Users change the battery of this hand-held pipette without tools, so its bay needs a cover that slides off rearward at 15 N or less and stays shut in use. Take the tip axis as x = y = 0, the foot as z = 0, y rearward, in mm.

The outside continues the given housing surface, behind the front shell's seam and above the rear shell's deck. The deck passes through y −14.3, z 181.2 and falls 5° to the rear. The front shell's lip stands 1.2 past the seam, 1.05 under the surface.

The rear shell offers two upright webs, outer faces at x ±15.8, from y −8.5 to y 4. Rails on these faces have their undersides at z 184.15 and reach out to x ±16.8.

The pack below is 25 wide, from y 4.4 to 13.4, its top at z 185, and must not rise. Gloved, ethanol-wet fingers push the cover. We need 8,000 a year.

The cover has to lock, guide itself and hold the pack down, all in one moulding. PC suits this: it springs without breaking and stands ethanol wipes.

Two prongs run forward outside the webs and under the rails, which stop the cover lifting. Each ends in a barb that hooks 0.8 mm inward across the web's front edge. Both faces of the barb slope, so a push rearward springs the prongs outward and no latch has to be found. The prongs are 2.2 mm thick near the barb and thicken toward the root, where bending is greatest. The opening force is to be tested.

Two ribs inside end 0.5 to 0.6 mm above the pack, so it cannot climb out. The shell is 2 mm thick, stands 0.2 mm off the deck, and is relieved along the seam for the lip.

Four grooves on each side, 0.3 mm deep and shortening to the rear, form an arrow that shows the way and gives grip. Side slides in the mould form them, and a slide from below forms the prongs.

The model, in build123d:

```python
"""Battery cover."""

import math
from functools import cache
from build123d import *

ROWS = [
    (0, 17.2, -2, -19.3, 19.1, 0.62, 0.66),
    (0.4, 18.3, -2, -20.4, 20.2, 0.62, 0.66),
    (3, 18.3, -2, -20.4, 20.2, 0.62, 0.66),
    (38, 18.8, -2, -21, 20.9, 0.62, 0.66),
    (75, 17.7, -2, -20.2, 20.3, 0.62, 0.66),
    (100, 16.7, -2, -19.3, 19.9, 0.62, 0.68),
    (113, 17.2, -2, -19.8, 20.8, 0.66, 0.73),
    (123, 19.2, -2.5, -23, 22.8, 0.82, 0.8),
    (128, 21.7, -7.5, -28.5, 23.8, 0.95, 0.81),
    (131.5, 23.9, -15, -34, 24.4, 0.95, 0.8),
    (136, 25, -20, -38, 24.6, 0.95, 0.79),
    (145, 25, -19, -38, 25.4, 0.95, 0.79),
    (163, 25, -17, -36, 24.4, 0.95, 0.78),
    (190, 25, -13.9, -33, 18, 0.95, 0.76),
    (197, 25, -13.1, -32, 14, 0.95, 0.75),
    (199.7, 23.2, -12.8, -32, 9, 0.95, 0.75),
    (200.6, 16, -12.7, -32, 2, 0.95, 0.75),
    (201, 7, -12.6, -32, -5, 0.95, 0.75),
]
HEIGHT = ROWS[-1][0]
WALL = 2
DRAFT = 2
ROOF_FALL = (0.03, 0.1)  # slope of the roof to the front and to the rear
SEAM_BACK, LIP, LIP_PLAY = 0.5, 1.2, 0.1
FOOT, FOOT_CORNER, FOOT_DRAFT = 2, 4.5, 0.6
LEAN = 6.5
DECK_Y = -14.3
DECK_Z = 181.2
DECK_FALL = 5
COVER_GAP = 0.2
ARROW_Y, ARROW_Z, ARROW_PITCH, ARROW_RIBS, ARROW_W, ARROW_DEEP = -10, 188.2, 1.2, (7.6, 5.6, 3.6, 1.6), 0.6, 0.3
LUG_Y = -8.5
LUG_WEB = (14, 15.8, 12.5)
PRONG_W = 2.2
PRONG_Z = (181.4, 184)
PRONG_PLAY = 0.15
BARB = 0.8
PACK = (25, 9, 40)
PACK_Y = 4.4
PACK_Z = 145
PACK_RIB_X = PACK[0] / 2 - 1.2
DECK = Plane((0, DECK_Y, DECK_Z), x_dir=(1, 0, 0), z_dir=(0, math.sin(math.radians(DECK_FALL)), math.cos(math.radians(DECK_FALL))))
SEAM_Y = ROWS[0][2] + SEAM_BACK


def tan(degrees):
    return math.tan(math.radians(degrees))


def upright(y):
    """The plane at y, with product x and z as its axes. It faces the front."""
    return Plane.XZ.offset(-y)


def pads(plane, places, size, length, taper=0, mode=Mode.ADD):
    """Oblong ribs, pads or pockets in the part being built."""
    with BuildSketch(plane) as oblongs:
        with Locations(*places):
            Rectangle(*size)
    extrude(oblongs.sketch, length, taper=taper, mode=mode)


def both_sides(x, y):
    return [(-x, y), (x, y)]


def spans(points):
    """The quadratic arcs of the smooth curve that these points guide."""
    joints = [points[0], *((a + b) / 2 for a, b in zip(points[1:-2], points[2:-1])), points[-1]]
    return list(zip(joints, points[1:-1], joints[1:]))


def section(z, half, widest, front, rear, *fullness):
    """Guide points of the four quarters of the housing's section. Both halves lean in from the widest line."""
    return [[Vector(side * x, widest + f * (end - widest), z - fall * (z / HEIGHT) ** 8 * f * abs(end - widest))
             for x, f in ((half, 0), (half - min(tan(DRAFT) * abs(end - widest), half * (1 - k)), k), (half * k, 1), (0, 1))]
            for end, k, fall in zip((front, rear), fullness, ROOF_FALL) for side in (1, -1)]


def inset(column, wall):
    """One column of the rows as points (z, size), moved square to itself by wall."""
    line = [Vector(row[0], row[column]) for row in ROWS[2:]]
    normals = [Vector((b - a).Y, (a - b).X).normalized() for a, b in zip(line, line[1:])]
    return [p + (m + n) * wall / (1 + m.dot(n)) for p, m, n in zip(line, normals[:1] + normals, normals + normals[-1:])]


def size_at(line, z):
    a, b = next((pair for pair in zip(line, line[1:]) if z < pair[1].X), line[-2:])
    return a.Y + (b.Y - a.Y) * min((z - a.X) / (b.X - a.X), 1)


@cache
def body(wall=0, shift=0):
    """The housing as one smooth solid, or the room inside a wall, with its widest line moved back by shift."""
    rows = ROWS
    if wall:
        columns = [inset(2, 0), inset(3, -wall), inset(4, wall), inset(5, 0), inset(6, 0)]
        rows = [[p.X, p.Y, *(size_at(line, p.X) for line in columns)] for p in inset(1, wall)]
        rows[0][0] = FOOT / 2
    nets = list(zip(*(section(z, half, widest + shift, *rest) for z, half, widest, *rest in rows)))
    skin = [Face.make_bezier_surface(patch) for net in nets for patch in zip(*map(spans, zip(*net)))]
    ends = [Face(Wire([Edge.make_bezier(*a[k]), Edge.make_bezier(*b[k]), Edge.make_line(a[k][0], b[k][0])])) for a, b in (nets[:2], nets[2:]) for k in (0, -1)]
    return Solid(Shell(skin + ends)).fix()


@cache
def ahead(shift=0, low=None):
    """All that lies in front of the seam, moved back by shift: with the foot, or from the height low upward."""
    start = Vector(SEAM_Y + shift, FOOT + FOOT_CORNER if low is None else low)
    seam = [start, *(Vector(row[2] + SEAM_BACK + shift, row[0]) for row in ROWS[5:12])]
    seam.append(seam[-1] + Vector(tan(LEAN), 1) * 100)
    with BuildPart() as part:
        with BuildSketch(Plane.YZ):
            with BuildLine():
                for arc in spans(seam):
                    Bezier(*arc)
                if low is None:
                    corner = Vector(SEAM_Y + FOOT_CORNER, FOOT)
                    RadiusArc(start, corner, -1.2 * FOOT_CORNER)
                    Polyline(corner, corner + Vector(1, -tan(FOOT_DRAFT)) * 40, (40, -40), (-80, -40), (-80, seam[-1].Y), seam[-1])
                else:
                    Polyline(start, (-80, low), (-80, seam[-1].Y), seam[-1])
            make_face()
        extrude(amount=70, both=True)
    return part.part


def lip_room():
    return body(WALL / 2 - LIP_PLAY / 2) & ahead(LIP + LIP_PLAY, FOOT + FOOT_CORNER + 1)


with BuildPart() as prongs:
    x, catch = LUG_WEB[1] + PRONG_PLAY, LUG_Y - 0.05
    with BuildSketch(Plane.XY.offset(PRONG_Z[0])):
        Polygon((x, 20), (x, catch + 0.15), (x - PRONG_PLAY - BARB, catch - 0.6), (x - PRONG_PLAY - BARB, catch - 1.1), (x + 0.4, catch - 3.4),
                (x + PRONG_W, catch - 3.4), (x + PRONG_W + 0.4, 20), align=None)
        mirror(about=Plane.YZ)
    extrude(amount=5, dir=(0, 0, 1))
    split(bisect_by=Plane((0, LUG_Y, PRONG_Z[1]), z_dir=(0, -tan(0.6), 1)), keep=Keep.BOTTOM)
    pads(upright(PACK_Y), both_sides(PACK_RIB_X, PACK_Z + PACK[2] + 0.6 + 8), (1.2, 16), -16, -0.6)  # ribs over the pack
    add(body(WALL / 2), mode=Mode.INTERSECT)
with BuildPart() as arrows:
    for k, length in enumerate(ARROW_RIBS):
        with Locations(Pos(0, ARROW_Y + k * ARROW_PITCH, ARROW_Z - k * ARROW_PITCH * tan(LEAN)) * Rot(-LEAN, 0, 0)):
            Box(60, ARROW_W, length)
    add(body(ARROW_DEEP), mode=Mode.SUBTRACT)
with BuildPart() as cover:
    add(body() - ahead())
    split(bisect_by=DECK.offset(COVER_GAP))
    add(body(WALL), mode=Mode.SUBTRACT)
    add(lip_room(), mode=Mode.SUBTRACT)
    add(arrows.part, mode=Mode.SUBTRACT)
    add(prongs.part)

result = cover.part
```
